- Keeps spray and rinse water out where a motor controller's plugs reach down into a drone's tubular arm, and guards the wires from cut edges.
- Datum: the tube's axis; heights are measured upward from it.
- Tube: 50 mm outside, 1.5 mm wall, with a round-ended slot of 42 × 20 mm cut in its top, long side along the tube.
- Plastic tray above it: floor from 27 to 29.5 mm, with the same slot in line.
- Two round sockets, 10 mm in diameter and 14 mm apart along the slot, hang down through it to 21.5 mm. Wires are plugged in from below. The sockets' centres lie 3 and 11 mm to either side of the slot's middle.
- A small signal plug also passes up through the slot to the board, 14 mm from the slot's middle, on the nearer socket's side.
- The circuit board's underside is at 35.5 mm.
- Pushed in by hand from above before the board is fitted; it must not fall through.
- Vibration, −10 to 80 °C, water-based chemicals.

The seal has to bridge an open gap between a flat tray and a round tube, so it is a sleeve that lines both slots. EPDM stands the heat and the water-based spray, and compression moulding suits such a small, simple ring.

The sleeve is 0.3 mm larger than the slots all round. A plain rubber wall of 1.8 mm presses only at their rounded ends: along the 22 mm straight sides nothing backs it, and it can bow inward and let rinse water in. So the wall is 3.3 mm thick and has a stiff core, a band of stainless steel 304 that is laid in the mould and bonded to the rubber. The band is 39 × 17 mm outside, 1 mm thick and 9.5 mm long, and ends 0.6 mm short of the rubber at top and bottom. Outside it lies 1.8 mm of rubber, which the slots squeeze by 0.3 mm. Halfway along the straight sides the band gives by about 0.1 mm, which leaves 0.2 mm of squeeze. Inside it, a 0.5 mm skin of rubber keeps the wires and sockets off the steel.

The rubber is soft, 50 Shore A. Squeezed over some 440 mm² of slot edge, it presses with about 250 N; wetted with soapy water, the sleeve slides in at under 100 N, which a hand can push.

The opening is 36 × 14 mm, which leaves 2 mm on each side of the sockets, and 4 mm from the signal plug's centre to the end of the opening. The plug's size isn't given, so its fit must be tried in a 36 × 14 mm opening before the mould is made.

The tube's curve sets the length. At the slot's long sides, the inner edge of the wall lies 21.3 mm above the axis. A sleeve 9.5 mm long reaches down to 20 mm, so it covers that edge, where wires would chafe.

A flange 1.2 mm thick and 2.5 mm wide rests on the tray and stops it from dropping through, well below the board. A 0.6 mm chamfer at the lower end starts it into the slots.

CAD program (FreeCAD, mm):

```python
"""Port seal. Lines the slots of tray and tube, and is 0.3 larger than both all round.

The solid includes the stainless band moulded into its wall: 39 x 17 outside, 1 thick, from z = -8.9 to 0.6.

z = 0 is the tray's upper face, 29.5 above the tube's axis. x runs along the tube from the controller's middle; the slots' middle is at -35.
"""

import FreeCAD as App
import Part
from FreeCAD import Vector

ESC_PORT = (42, 20)
ESC_PORT_X = -35


def controller_port(more, z):
    """A face of the slot through which the arm's plugs reach the controller."""
    r = ESC_PORT[1] / 2 + more
    x1 = ESC_PORT_X - (ESC_PORT[0] - ESC_PORT[1]) / 2
    x2 = ESC_PORT_X + (ESC_PORT[0] - ESC_PORT[1]) / 2
    edges = [
        Part.LineSegment(Vector(x1, -r, z), Vector(x2, -r, z)).toShape(),
        Part.Arc(Vector(x2, -r, z), Vector(x2 + r, 0, z), Vector(x2, r, z)).toShape(),
        Part.LineSegment(Vector(x2, r, z), Vector(x1, r, z)).toShape(),
        Part.Arc(Vector(x1, r, z), Vector(x1 - r, 0, z), Vector(x1, -r, z)).toShape(),
    ]
    return Part.Face(Part.Wire(edges))


PORT_SEAL_L, PORT_SEAL_FLANGE = 9.5, 1.2

part = controller_port(2.5, 0).extrude(Vector(0, 0, PORT_SEAL_FLANGE))
part = part.fuse(controller_port(0.3, 0).extrude(Vector(0, 0, -PORT_SEAL_L))).removeSplitter()
part = part.makeChamfer(0.6, [e for e in part.Edges if abs(e.CenterOfMass.z + PORT_SEAL_L) < 0.01])
part = part.cut(controller_port(-3, PORT_SEAL_FLANGE).extrude(Vector(0, 0, -PORT_SEAL_L - PORT_SEAL_FLANGE)))  # leaves 1.8 of rubber, 1 of steel and 0.5 of rubber

result = part
Part.show(result)
```
